The cap closes a strain-wave reducer in a robot's forearm and carries the short input shaft that a belt drives. Datum: the reducer's outer face, positive outward.

- Reducer: 48 mm bore, 3 deep; 90 mm outside; twelve M3 screws on an 83 mm circle, which pass through both pieces.
- Two bearings 12 × 21 × 5, starting at −9.5 and +3.5, with an 8 mm spacer between their inner rings.
- Shaft seal 15 × 21 × 3, starting at −13, to keep grease off the belt.
- The wave generator turns beyond −14; the pulley, 43 mm across, begins at +9.5.
- Belt pull about 100 N, centred at +15.

Quantity: 300 a year.

Everything on this piece is round and shares one axis, so it is turned from 6061 bar and then drilled.

A 90 mm flange, 3 thick, covers the reducer and takes the twelve screws. Behind it a 48 mm spigot, 2 long, centres the cap. A 30 mm neck reaches in to −13 and stops 1 mm short of the wave generator. A 34 mm boss reaches out to +8.5 and stops 1 mm short of the pulley. That puts the outer bearing as near the belt as it can go. With 9 mm of overhang and 13 mm between bearings, it sees 100 × 22/13 = 170 N.

Both bearing seats are 21 mm bores, one from each side, and the inner one also holds the seal. The rib between them is 7.9 mm wide, 0.1 less than the spacer, so the outer rings are never forced apart.

CAD program (build123d, mm):

```python
"""J5 cap. z runs outward along the shaft; the reducer's outer face, the brief's datum, lies at z = 61."""

import math
from typing import NamedTuple
from build123d import *

WAYS = {"+X": (1, 0, 0), "-X": (-1, 0, 0), "+Y": (0, 1, 0), "-Y": (0, -1, 0), "+Z": (0, 0, 1), "-Z": (0, 0, -1)}
PITCH = {3: 0.5, 4: 0.7, 5: 0.8, 6: 1, 8: 1.25, 10: 1.5, 12: 1.75, 16: 2}  # ISO metric coarse
CLEAR = {3: 3.4, 4: 4.5, 5: 5.5, 6: 6.6, 8: 9, 10: 11, 12: 13.5, 16: 18}  # ISO 273, medium, but for M16, where that is 17.5
DRILL_POINT = 0.3  # length of a 118 degree point, in diameters
LEAD_IN = 0.5  # usual chamfer of bores, spigots and shaft ends; the cap's edges have 0.3
SLIP = 0.04
LIGHT = 0.005
NIP = 0.1  # left open beside a bearing's ring, so that what clamps it bears on the ring


def seat(way, at, u=0, v=0, turn=0):
    """A place on the face that looks along way; u and v lie on the other two axes, in the order x, y, z."""
    origin = {"X": (at, u, v), "Y": (u, at, v), "Z": (u, v, at)}[way[1]]
    return Plane(origin, WAYS["+Y" if way[1] == "X" else "+X"], WAYS[way]).location * Rot(0, 0, turn)


def polar(r, angle, centre=(0, 0)):
    return centre[0] + r * math.cos(math.radians(angle)), centre[1] + r * math.sin(math.radians(angle))


def circle_of(count, across, start=0, centre=(0, 0)):
    return [polar(across / 2, start + 360 * k / count, centre) for k in range(count)]


class Holes(NamedTuple):
    """Like holes in the face that looks along way. kind: drill, sink (countersunk), tap, ream, step (flat floor) or bore (flat floor, with a lead-in)."""

    kind: str
    way: str
    at: float
    points: list
    d: float
    depth: float
    thru: bool = False
    spot: tuple = None  # diameter and height of the spot face or counterbore above the face
    fine: float = None  # pitch of a fine thread

    @property
    def pitch(self):
        return self.fine or PITCH[self.d]

    @property
    def pilot(self):
        """Diameter and full depth of what is drilled."""
        if self.kind == "tap":
            return round(self.d - self.pitch + 0.001, 1), self.depth + math.ceil(5 * self.pitch) / 2
        return (round(self.d - 0.2, 1), self.depth + 1) if self.kind == "ream" else (self.d, self.depth)

    @property
    def sunk(self):
        """Diameter of the countersink for an ISO 10642 head."""
        return 2.24 * next(m for m in CLEAR if CLEAR[m] == self.d) + 0.1

    def places(self):
        return [seat(self.way, self.at, *point) for point in self.points]

    def section(self):
        r, (pilot, deep) = self.d / 2, self.pilot
        mouth = {"bore": LEAD_IN, "sink": self.kind == "sink" and self.sunk / 2 - r}.get(self.kind, 0)
        line = [(r + mouth, 0), (r, -mouth), (r, -self.depth)]
        if self.thru or self.kind in ("bore", "step"):
            line += [(0, -self.depth)]
        else:
            line += [(pilot / 2, -self.depth), (pilot / 2, -deep), (0, -deep - DRILL_POINT * pilot)]
        top = [(0, self.spot[1]), (self.spot[0] / 2, self.spot[1]), (self.spot[0] / 2, 0)] if self.spot else [(0, 0)]
        return list(dict.fromkeys(top + line))

    def threads(self):
        return [{"male": False, "d": self.d, "pitch": self.pitch, "from": list(p.position), "to": list((p * Pos(0, 0, -self.depth)).position)} for p in self.places()]


class Turned(NamedTuple):
    """A round piece along z from start: its outside and its bore as steps (diameter, up to z)."""

    start: float
    outside: list
    bore: list = ()
    edge: float = LEAD_IN

    def line(self, inside=False):
        """The outside or the bore as (r, z) upward, its corners chamfered."""
        steps = self.bore if inside else self.outside
        into, out, low = (-1 if inside else 1), [], self.start
        for k, (d, high) in enumerate(steps):
            breaks = []
            for other in (steps[k - 1] if k else None, steps[k + 1] if k + 1 < len(steps) else None):
                rise = into * (d - other[0]) / 2 if other else math.inf
                breaks.append(round(min(self.edge, rise / 3, (high - low) / 3), 1) if rise > 0 and d else 0)
            a, b = breaks
            out += [(d / 2 - into * a, low), (d / 2, low + a), (d / 2, high - b), (d / 2 - into * b, high)]
            low = high
        return list(dict.fromkeys(out)) or [(0, self.start), (0, self.end)]

    @property
    def end(self):
        return self.outside[-1][1]

    def section(self):
        return self.line() + self.line(inside=True)[::-1]


def spun(points):
    """The solid about z whose half section runs through (r, z), or (r, z, radius) at a rounded corner."""
    with BuildPart() as body:
        with BuildSketch(Plane.XZ) as half:
            Polygon(*[p[:2] for p in points], align=None)
            for r, z, radius in (p for p in points if len(p) > 2):
                fillet(half.vertices().sort_by_distance((r, z, 0))[0], radius)
        revolve(axis=Axis.Z)
    return body.part


def cut_holes(*patterns):
    for pattern in patterns:
        tool = spun(pattern.section())
        with Locations(*pattern.places()):
            add(tool, mode=Mode.SUBTRACT)


def turned_piece(shape, *patterns):
    with BuildPart() as piece:
        add(spun(shape.section()))
        cut_holes(*patterns)
    return piece.part


HAT_D = 90
HAT_HIGH = 61
HAT_SCREWS = circle_of(12, 83, 15)
J5_BEARINGS = (51.5, 64.5)  # two 6801
SEAL_ROOM = 3.5  # ahead of the inner bearing: a lip seal keeps the reducer's grease off the belt
J5_CAP = Turned(J5_BEARINGS[0] - SEAL_ROOM, [(30, HAT_HIGH - 2), (48 - SLIP, HAT_HIGH), (HAT_D, HAT_HIGH + 3), (34, J5_BEARINGS[1] + 5)], [(21 - LIGHT, J5_BEARINGS[0] + 5), (18, J5_BEARINGS[1] - NIP), (21 - LIGHT, J5_BEARINGS[1] + 5)], 0.3)
J5_CAP_HOLES = Holes("drill", "+Z", HAT_HIGH + 3, HAT_SCREWS, CLEAR[3], 3, True)

result = turned_piece(J5_CAP, J5_CAP_HOLES)
```
